Two micro servos stand side by side above the front axle of a radio-controlled car, and this part carries their lower halves. Measure from the centre of the shelf's top, in the plane of the links: the shafts point forward at 8.5 mm either side and 29 mm up; the 12 x 23 mm cases start 12 mm up and end 32.8 mm back; the 1.5 mm ears have their rear faces 18.2 mm back and their lower screw holes, notches open downward, 9.5 mm up. The 4 mm shelf has M3 clearance holes 17.5 mm either side, 16 mm back, with sockets 5.5 mm wide and 1.7 mm deep. A cap holds the upper halves from 23 mm up, with M2 screws 18 mm either side, 21.7 mm back, and 3 mm pegs 15.5 mm back. A stalled servo is pushed inward with 117 N and upward with 39 N, 35 mm up. We need 500 a year, and servos must lift out for repair.

The servos have to drop in from above, so the tower is open at the top and ends where the cap begins. At 500 a year, PA12 powder printing makes the pockets and ear slots without a tool.

Each pocket is 12.5 mm wide for a 12 mm case. That leaves 4.5 mm of wall between the servos and 6.25 mm outside them. The lower ear slides into a slot whose front wall meets the ear, with 0.4 mm free behind. A lock nut dropped into a pocket behind the slot draws the ear against that wall.

The foot is shallower than the servos, so the rear overhangs from 5.7 mm above the shelf. Two 5 mm spigots locate it. The side push tips the tower and pulls about 130 N on one 3 mm thread-forming screw. Over 9.2 mm of thread that is 1.5 MPa in shear. The top has holes for two M2 inserts and the cap's pegs. An arch runs through the foot, and two ribs stand on the front.

CAD program (CadQuery, mm):

```python
"""Servo tower.

x runs across the car, y to the rear from the plane of the links, z up; the shelf's top lies at z = 31.3.
"""

import math
import cadquery as cq

SERVO_AXIS = (8.5, 60.3)
PRINTED_CLEAR = {2: 2.4, 2.5: 2.9, 3: 3.4}
PILOT = {2.5: 2, 3: 2.4}  # for thread-forming screws
INSERT = {2: 3, 3: 4}  # heat-set inserts, as long as they are wide
NUT = {1.4: (3, 1.2), 2: (4, 1.6), 2.5: (5, 2), 3: (5.5, 2.4)}  # across flats, height
NYLON_COLLAR = {2: 0.6, 2.5: 0.75, 3: 1.6}  # of the lock nuts
FLOOR_TOP = 15
MEMBER_HEIGHT = 12
MEMBER_PLAY = 0.3
PRINT_EDGE_R = 0.8
SHELF_BOTTOM = FLOOR_TOP + MEMBER_HEIGHT + MEMBER_PLAY
SHELF_TOP = 31.3
SHELF_REAR = 21
SERVO_WIDTH = 12
SERVO_LENGTH = 23
SERVO_HEAD = 6
SERVO_MID = SERVO_HEAD - SERVO_LENGTH / 2
EAR_PITCH, EAR_THICK, EAR_OVER = 28, 1.5, 1.2
SERVO_Y = 18.2  # where the back of the ears lies
TOWER_HALF_WIDTH, TOWER_FRONT, TOWER_REAR, TOWER_TOP = 21, 9.6, 32.8, 54.3
TOWER_STEP = 37  # underside of the overhanging rear
SERVO_PLAY, EAR_PLAY = 0.25, 0.2
ARCH_HALF_WIDTH, ARCH_HEIGHT = 8.5, 5
TOWER_SCREW_X, TOWER_SCREW_Y, TOWER_SCREW = 17.5, 16, 12
SPIGOT_D, SPIGOT_H, SPIGOT_PLAY, PEG_D, PEG_Y = 5, 1.2, 0.5, 3, 15.5
CAP_TOP = 71.3
CAP_SCREW_X = 18
CAP_SCREW_Y = 21.7
CAP_SCREW = 20
CAP_SCREW_SINK = 2.3
EAR_NUT_PLAY = 0.3  # also how far the lower screw lies down its notch, so that the nut clears the case


def front(y):
    """The plane at y, seen from the front: holes go to the rear, and so do extrusions with a negative amount."""
    return cq.Workplane("XZ", origin=(0, y, 0))


def nut_pocket(flats, rise, place):
    """The section of a pocket that a nut drops into: its flats slide down the walls, and its lowest corner stops in a vee."""
    corner = flats / math.sqrt(3)
    return place.polyline([
        (0, -corner),
        (flats / 2, -corner / 2),
        (flats / 2, rise),
        (-flats / 2, rise),
        (-flats / 2, -corner / 2),
    ]).close()


LOWER_EAR_Z = SERVO_AXIS[1] + SERVO_MID - EAR_PITCH / 2
SERVO_BOTTOM = SERVO_AXIS[1] + SERVO_HEAD - SERVO_LENGTH
POCKET_WIDTH = SERVO_WIDTH + 2 * SERVO_PLAY
LOWER_SCREW_Z = LOWER_EAR_Z - EAR_NUT_PLAY

side = [(TOWER_FRONT, SHELF_TOP), (SHELF_REAR, SHELF_TOP), (SHELF_REAR + 3, TOWER_STEP), (TOWER_REAR, TOWER_STEP), (TOWER_REAR, TOWER_TOP), (TOWER_FRONT, TOWER_TOP)]
rib = [(TOWER_FRONT - 1.2, SHELF_TOP), (TOWER_FRONT + 1, SHELF_TOP), (TOWER_FRONT + 1, SERVO_BOTTOM + 2), (TOWER_FRONT, SERVO_BOTTOM + 2)]

tower = (
    cq.Workplane("YZ")
    .polyline(side).close()
    .extrude(TOWER_HALF_WIDTH, both=True)
    .edges("|X").edges(">Z").edges("<Y").fillet(1.5)
)
# the ends' edges at the front, top and rear
tower = (
    tower.faces("<X or >X").edges()
    .filter(lambda edge: edge.Center().z > TOWER_STEP + 1)
    .fillet(PRINT_EDGE_R)
)
for s in (1, -1):
    tower = tower.union(
        cq.Workplane("YZ", origin=(s * (TOWER_HALF_WIDTH - 4.3), 0, 0))
        .polyline(rib).close()
        .extrude(1.2, both=True)
    )

arch = (
    front(TOWER_FRONT)
    .center(0, SHELF_TOP)
    .rect(2 * ARCH_HALF_WIDTH, 2 * ARCH_HEIGHT)
    .extrude(TOWER_FRONT - TOWER_REAR)
    .edges("|Y").fillet(ARCH_HEIGHT - 0.2)
)
tower = tower.cut(arch)

flats, height = NUT[2.5]
for s in (1, -1):
    servo_pocket = (
        front(TOWER_FRONT)
        .center(s * SERVO_AXIS[0], SERVO_BOTTOM - SERVO_PLAY + SERVO_LENGTH / 2)
        .rect(POCKET_WIDTH, SERVO_LENGTH)
        .extrude(TOWER_FRONT - TOWER_REAR)
        .edges("|Y").fillet(0.5)
    )
    # each lower ear drops into a slot, and a lock nut in a pocket behind draws it against the slot's front wall
    ear_slot = (
        cq.Workplane(origin=(s * SERVO_AXIS[0], SERVO_Y - EAR_THICK, LOWER_EAR_Z - EAR_OVER - 0.6))
        .box(POCKET_WIDTH, EAR_THICK + 2 * EAR_PLAY, SERVO_LENGTH, centered=(True, False, False))
    )
    nut_slot = nut_pocket(
        flats + EAR_NUT_PLAY, SERVO_LENGTH, front(SERVO_Y).center(s * SERVO_AXIS[0], LOWER_SCREW_Z)
    ).extrude(-height - NYLON_COLLAR[2.5] - EAR_NUT_PLAY)
    tower = tower.cut(servo_pocket).cut(ear_slot).cut(nut_slot)

tower = (
    tower.copyWorkplane(front(TOWER_FRONT))
    .pushPoints([(s * SERVO_AXIS[0], LOWER_SCREW_Z) for s in (1, -1)])
    .hole(PRINTED_CLEAR[2.5])
)

tower_screws = [(s * TOWER_SCREW_X, TOWER_SCREW_Y) for s in (1, -1)]
tower = tower.union(
    cq.Workplane(origin=(0, 0, SHELF_TOP)).pushPoints(tower_screws).circle(SPIGOT_D / 2).extrude(-SPIGOT_H)
)
tower = tower.cut(
    cq.Workplane(origin=(0, 0, SHELF_BOTTOM)).pushPoints(tower_screws).circle(PILOT[3] / 2).extrude(TOWER_SCREW + 1)
)

top = cq.Workplane(origin=(0, 0, TOWER_TOP))
tower = (
    tower.copyWorkplane(top)
    .pushPoints([(s * CAP_SCREW_X, CAP_SCREW_Y) for s in (1, -1)])
    .hole(INSERT[2], TOWER_TOP - CAP_TOP + CAP_SCREW_SINK + CAP_SCREW + 1)
)
tower = (
    tower.copyWorkplane(top)
    .pushPoints([(s * CAP_SCREW_X, PEG_Y) for s in (1, -1)])
    .hole(PEG_D + SPIGOT_PLAY, SPIGOT_H + SPIGOT_PLAY)
)

result = tower
```
